On top of each steering unit of our rover, a small sensor board reads a magnet on the end of the steering shaft. I need the lid that covers and holds this board.

Datum is the flat seat on the steering unit, with the shaft's axis at its centre.
- The magnet's top is level with the seat.
- The board is round, 30 mm across and 1.6 thick. Its chip stands 1.2 mm proud underneath and must hang 1.8 mm above the magnet, on the axis.
- The seat has two holes for 2.9 mm thread-forming screws, on a 46 mm circle.
- A 3 mm lead leaves the board upward.

There is no load but knocks and a tug on the lead. Dust and sun, -10 to 35 °C. Quantity: four a year.

The lid's real job is to place the board. Its underside has a pocket of 30.3 mm, which centres the board with 0.15 mm all round. The pocket is 4.6 mm deep. The board is glued against its roof, so the chip ends at 4.6 - 1.6 - 1.2 = 1.8 mm above the magnet. Above the pocket, a 22 mm cavity leaves room for solder joints and the lead, and a rim 4 mm wide remains for the glue.

For four pieces a year I print it in PA12 powder. That needs no mould, and it makes the stepped inside in one go.

The foot is 56 mm across and takes both screws. Their heads sit in 6.4 mm recesses over a 3 mm floor. From there the lid slopes in to a 34 mm cap, 20 mm high in all. The lead leaves through a 6 mm hole in the 3 mm roof. That hole isn't sealed, so fine dust can enter. Nor does it hold the 3 mm lead, which has 1.5 mm of play all round: with the hole alone, a tug would go straight to the solder joints. So before the board is glued in, I pull a 2.5 mm cable tie tight round the lead, with its upper edge 14 mm above the board. The roof's underside is 17 - 4.6 = 12.4 mm above the board, so the tie stops there and leaves 1.6 mm of slack below. With the tie's head beside it, the lead is about 7 mm across and can't pass the hole.

The model, in build123d:

```python
"""Encoder lid."""

import math
from functools import cache
from build123d import *

Z = (0, 0, 1)
UP = (Align.CENTER, Align.CENTER, Align.MIN)
CUT = Mode.SUBTRACT
ROOM = 0.3  # play round a printed piece


def sin(angle):
    return math.sin(math.radians(angle))


def cos(angle):
    return math.cos(math.radians(angle))


def ring_of(d, count, first=0, at=(0, 0)):
    """Points on a bolt circle."""
    return [(at[0] + d / 2 * cos(first + 360 * k / count), at[1] + d / 2 * sin(first + 360 * k / count)) for k in range(count)]


def level(points, z):
    return [(x, y, z) for x, y in points]


def rod(points, way, d, length, mode=Mode.ADD):
    with Locations(*[Plane(p, z_dir=way) for p in points]):
        Cylinder(d / 2, length, align=UP, mode=mode)


def drill(points, way, d, depth):
    rod(points, way, d, depth, CUT)


def outline(points, plane=Plane.XY, r=0):
    area = sum(a[0] * b[1] - b[0] * a[1] for a, b in zip(points, points[1:] + points[:1]))
    with BuildSketch(plane) as s:
        Polygon(*(points if area > 0 else points[::-1]), align=None)
        if r:
            fillet(s.vertices(), r)
    return s.sketch


def half_section(points):
    return outline(points, Plane.XZ)


LID_D, LID_H, LID_SCREWS = 56, 20, 46
ENCODER_D = 30


@cache
def make_encoder_lid():
    """A cable tie round the lead stops under the roof, and keeps a tug off the board."""
    r, pocket = LID_D / 2, (ENCODER_D + ROOM) / 2
    with BuildPart() as p:
        revolve(half_section([(pocket, 0), (r, 0), (r, 4), (19, 13), (17, 13), (17, LID_H), (3, LID_H), (3, LID_H - 3), (11, LID_H - 3), (11, 4.6), (pocket, 4.6)]), Axis.Z)
        drill(level(ring_of(LID_SCREWS, 2), 0), Z, 3.2, 3)
        drill(level(ring_of(LID_SCREWS, 2), 3), Z, 6.4, LID_H)
    return p.part


result = make_encoder_lid()
```
